Two of these, side by side, carry the push of an air cylinder's rod end to the crank of a tilting frame.

Both pins are 16 mm, with their centres 100 mm apart. Each turns in a wrapped bush, 18 mm outside and 10 mm long, which your piece holds. Measured from the middle plane, you have from 27.5 to 37.5 mm; a thrust washer and the next lever follow outside. A 26 mm tube, on the crank pin's axis, joins the pair between their inner faces. With the frame flat, a corner of the column's foot comes to about 19 mm from the crank pin's centre.

The pair carries up to 7.4 kN in compression and a little less in tension, reversing with every tilt, for a million tilts. The pins must stay parallel. We build 40 a year.

Half of 7.4 kN is 3.7 kN for each plate. I cut it from 10 mm S355, which gives the bush its full length: 3,700 / (16 x 10) = 23 MPa on the bearing surface, low for a PTFE-lined bush.

The eyes have a 16 mm radius and so pass the column's foot by about 3 mm. Beside the 18 mm seat, 14 x 10 mm of steel remains, at 26 MPa. The bar between the eyes is 22 mm wide, at 17 MPa, and runs into them with 8 mm fillets, since the load reverses.

A laser-cut hole isn't a bush seat, and welding the tube in moves the plates. So the seats are reamed in line through both plates after welding, which keeps the pins parallel. Each seat has a 0.5 mm lead-in on one face.

CAD program (CadQuery, mm):

```python
"""Link plate, about the centre of one pin; z = 0 is a face of the plate, not the middle plane."""

import math
import cadquery as cq

LEAD_IN = 0.5
LINK = 100
LINK_W = 22
LEVER_T, EYE_R = 10, 16
BUSH_OD = 18


def lever(length, width):
    neck = math.sqrt(EYE_R**2 - (width / 2) ** 2)  # where the bar's side meets the eye
    return (
        cq.Workplane("XY")
        .moveTo(neck, width / 2)
        .lineTo(length - neck, width / 2)
        .threePointArc((length + EYE_R, 0), (length - neck, -width / 2))
        .lineTo(neck, -width / 2)
        .threePointArc((-EYE_R, 0), (neck, width / 2))
        .close()
        .extrude(LEVER_T)
        .edges("|Z")
        .fillet(8)
        .faces(">Z")
        .workplane(origin=(0, 0, LEVER_T))
        .pushPoints([(0, 0), (length, 0)])
        .cskHole(BUSH_OD, BUSH_OD + 2 * LEAD_IN, 90)
    )


result = lever(LINK, LINK_W)
```
